Four binder rings must snap open and shut together. Their halves stand on two identical plates that lie edge to edge inside a sprung steel housing; design that plate.

Datum: the housing's centre line on the cover. The housing's rims are 19.3 mm apart inside, at z = 2.2. Each yields 1 mm per 3,500 N, and bears only within 100 mm of mid-length. Shut, each plate slopes 7.5° down to the middle and the squeeze should be about 530 N. The plates must never rest flat, and their inner edges must stay level. Sprung, the housing is 5.3 mm high inside, with stops at the rings.

Each plate carries four feet of 3 mm wire at y = ±40 and ±120, 3.5 mm in from the centre of its outer edge. They must not turn. A pull of 15 N at the tip of an end ring, 36.5 mm above the cover, has to move all four. Yearly need: 1,000,000.

Width sets the squeeze. For 530 N each rim must spread 0.15 mm, so a sloping plate has to reach 9.80 mm from the middle. At 7.5° that makes it 9.87 mm wide. Both long edges are coined fully round: square inner ones could rest face to face when flat, and the outer ones turn in the rims.

Thickness sets the twist. At 1.3 mm a pull on an end ring twists the plate about 8° end to end; 1 mm would give 2.2 times that, and the far ring could stay shut. The material is C45, nickel plated.

Four tabs, 4 mm wide and bent up 50°, reach over the other plate with 0.15 mm to spare when shut, so the squeeze runs through the round edges. They are placed off-centre, so that the same piece turned round meshes with itself. Oblong holes, 3.8 x 3.1 mm, lock the feet. Beyond the 200 mm bearing length the outer edge is cut back by 0.65 mm.

The part in CadQuery (millimetres):

```python
"""Hinge plate. It pivots on the y axis. The round inner edges roll on each other, so that the plates can't rest flat.
The tabs reach over the other plate, and keep the two level and in line; in the die they are bent further by `over` degrees."""

import cadquery as cq
from math import cos, radians, sin, tan

HOUSING_W = 20
STRIP = 0.35
RIM_R = 0.8
PLATE, PLATE_L = 1.3, 252  # stiff enough in twist for one ring to work all four; both long edges are coined fully round
BEARING_L = 200  # of the outer edge: beyond it the housing's riveted ends are too stiff to spring
TILT = 7.5
PRELOAD = 0.15  # with the rings closed, each rim is sprung outward by this from where it is drawn
TAB_PAIRS, TAB_PLAY = (20, 88), 0.2  # from the middle; in each pair a tab of one plate flanks a tab of the other
TAB_W, TAB_L, TAB_ANGLE, TAB_R, RELIEF = 4, 0.6, 50, 2, 1.6
TAB_GAP = 0.15  # to the other plate with the rings closed: more than a die bend's scatter and the nickel take up
FOOT_HOLE, FOOT_KEY, FOOT_OFFSET = 3.1, 3.8, 3.5  # oblong, so that the swaged foot can't turn; from the pivot
RING_PITCH = 80
RING_YS = [k * RING_PITCH for k in (-1.5, -0.5, 0.5, 1.5)]
TAB_YS = sorted(end * y + side * (TAB_W + TAB_PLAY) / 2 for y, side in zip(TAB_PAIRS, (1, -1)) for end in (-1, 1))
RIM_X = HOUSING_W / 2 - STRIP - RIM_R
EDGE_R = PLATE / 2
PIVOT_X = RIM_X + RIM_R + PRELOAD - EDGE_R  # centre of a plate's outer edge
SPAN = (PIVOT_X - EDGE_R) / cos(radians(TILT))  # from there to the centre of its inner edge


def polar(length, angle):
    return length * cos(radians(angle)), length * sin(radians(angle))


MATE = cq.Vector(SPAN, 0) + cq.Vector(*polar(PLATE, TILT))  # centre of the other plate's inner edge, with the rings closed
TAB_ROOT = MATE.x - (PLATE + TAB_GAP + MATE.y * cos(radians(TAB_ANGLE))) / sin(radians(TAB_ANGLE)) - (TAB_R + EDGE_R) * tan(radians(TAB_ANGLE / 2))
over = 0

notch = SPAN + EDGE_R - TAB_ROOT
plate = (
    cq.Workplane("XZ")
    .center(SPAN / 2, 0)
    .slot2D(SPAN + PLATE, PLATE)
    .extrude(PLATE_L / 2, both=True)
    .copyWorkplane(cq.Workplane("XY"))
    .pushPoints([(-EDGE_R, end * (PLATE_L + BEARING_L) / 4) for end in (-1, 1)])
    .rect(PLATE, (PLATE_L - BEARING_L) / 2)
    .cutBlind(PLATE, both=True)
    .pushPoints([(FOOT_OFFSET, y) for y in RING_YS])
    .slot2D(FOOT_KEY, FOOT_HOLE, 90)
    .cutBlind(PLATE, both=True)
    .pushPoints([(SPAN + EDGE_R, y) for y in TAB_YS])
    .rect(2 * notch, TAB_W + RELIEF)
    .cutBlind(PLATE, both=True)
    .pushPoints([(SPAN + EDGE_R, y + side * (TAB_W + RELIEF) / 2) for y in TAB_YS for side in (-1, 1)])
    .slot2D(2 * notch + RELIEF, RELIEF)
    .cutBlind(PLATE, both=True)
)

bend_angle = TAB_ANGLE + over
bend_r = (TAB_R + EDGE_R) * TAB_ANGLE / bend_angle


def on_bend(radius, angle):
    x, z = polar(radius, angle - 90)
    return TAB_ROOT + x, bend_r + z


tab = (
    cq.Workplane("XZ")
    .moveTo(*on_bend(bend_r + EDGE_R, 0))
    .threePointArc(on_bend(bend_r + EDGE_R, bend_angle / 2), on_bend(bend_r + EDGE_R, bend_angle))
    .line(*polar(TAB_L, bend_angle))
    .line(*polar(PLATE, bend_angle + 90))
    .line(*polar(-TAB_L, bend_angle))
    .threePointArc(on_bend(bend_r - EDGE_R, bend_angle / 2), on_bend(bend_r - EDGE_R, 0))
    .close()
    .extrude(TAB_W / 2, both=True)
)
for y in TAB_YS:
    plate = plate.union(tab.translate((0, y, 0)))

result = plate
```
